- Frames a hatchway from beneath a vessel's foredeck, takes the lid's screws and gives the seal its seat.
- The deck plate over it is 4 mm thick and has an opening of 470 × 560 mm.
- The lid measures 510 × 600 mm and is also 4 mm thick. Its M6 × 16 screws pass through lid and deck on a rectangle of 490 × 580 mm, at no more than 220 mm spacing.
- All of these share one centre.
- A foam seal, 15 mm wide and 6 mm thick, lies inside the deck's opening and is squeezed between this part and the lid.
- An electronics case, 483 × 300 × 177 mm, must go down through the hatchway.
- Seas wash over the deck, and none may get in past the screws.
- Quantity: twelve a year.

Screws through to the inside would each be a leak, so the threads must be blind, and that sets the thickness. An M6 × 16 screw passes 4 mm of lid and 4 mm of deck and needs 8 mm of thread. I tap 9.5 mm and drill on for the tap's run-out. In 15 mm plate, 2 mm of sound metal stays under each hole.

The ring is laser-cut in one piece from 5052-H32, so it has no corner joints, and it welds to the deck plate. The weld must run unbroken round the ring's outer edge, because water that gets down a screw's hole in the deck can creep between plate and ring, and would come in at any gap. It is 518 × 608 mm outside and 438 × 528 inside. The outside reaches 4 mm past the lid. The inside leaves a 16 mm ledge within the deck's opening for the 15 mm seal, and the 483 mm case still goes down along the 528 mm side.

Twelve holes, four along each side with the corners shared, come to 163 and 193 mm apart, within the 220 allowed.

The part in CadQuery (millimetres):

```python
"""Fore hatch ring."""

import math
import cadquery as cq

PITCH = {3: 0.5, 4: 0.7, 6: 1, 8: 1.25, 10: 1.5, 12: 1.75, 16: 2, 20: 1.5, 22: 1.5, 24: 2, 33: 2, 42: 2}  # from M20 on, the fine threads of fittings
FORE_HATCH = (510, 600)
HATCH_LAND, HATCH_LAP, HATCH_RING, HATCH_PITCH, HATCH_THREAD = 20, 36, 15, 220, 9.5


def hatch_screws(size, pitch=HATCH_PITCH):
    """Places evenly spaced round the land."""
    spans = [side - HATCH_LAND for side in size]
    across, along = (math.ceil(span / pitch) for span in spans)
    return [(spans[0] * (i / across - 0.5), spans[1] * (j / along - 0.5)) for i in range(across + 1)
            for j in range(along + 1) if i in (0, across) or j in (0, along)]


def hatch_layer(size, thickness, outside, inside=None):
    """A plate whose edge, and whose opening, lie so far inside the lid's edge."""
    layer = (cq.Workplane("XY").rect(size[0] - 2 * outside, size[1] - 2 * outside).extrude(thickness)
             .edges("|Z").fillet(8))
    if inside:
        opening = (cq.Workplane("XY").rect(size[0] - 2 * inside, size[1] - 2 * inside).extrude(thickness)
                   .edges("|Z").fillet(10))
        layer = layer.cut(opening)
    return layer


def blind_hole(d, depth, tapped=False, run_out=3):
    """What a drill, or a drill and a tap, take out below z = 0; run_out: in pitches."""
    drill = round(d - PITCH[d] + 0.01, 1) if tapped else d
    floor = -depth - run_out * PITCH[d] if tapped else -depth
    thread = [(d / 2, 0), (d / 2, -depth), (drill / 2, -depth)] if tapped else [(drill / 2, 0)]
    return (cq.Workplane("XZ")
            .polyline([(0, 0), *thread, (drill / 2, floor), (0, floor - 0.3 * drill)]).close()
            .revolve(360, (0, 0), (0, 1)))


size = FORE_HATCH

screw_hole = blind_hole(6, HATCH_THREAD, True, run_out=2).val()
screw_holes = (cq.Workplane("XY").pushPoints(hatch_screws(size))
               .eachpoint(lambda place: screw_hole.moved(place)))

result = hatch_layer(size, -HATCH_RING, -4, HATCH_LAP).cut(screw_holes)
```
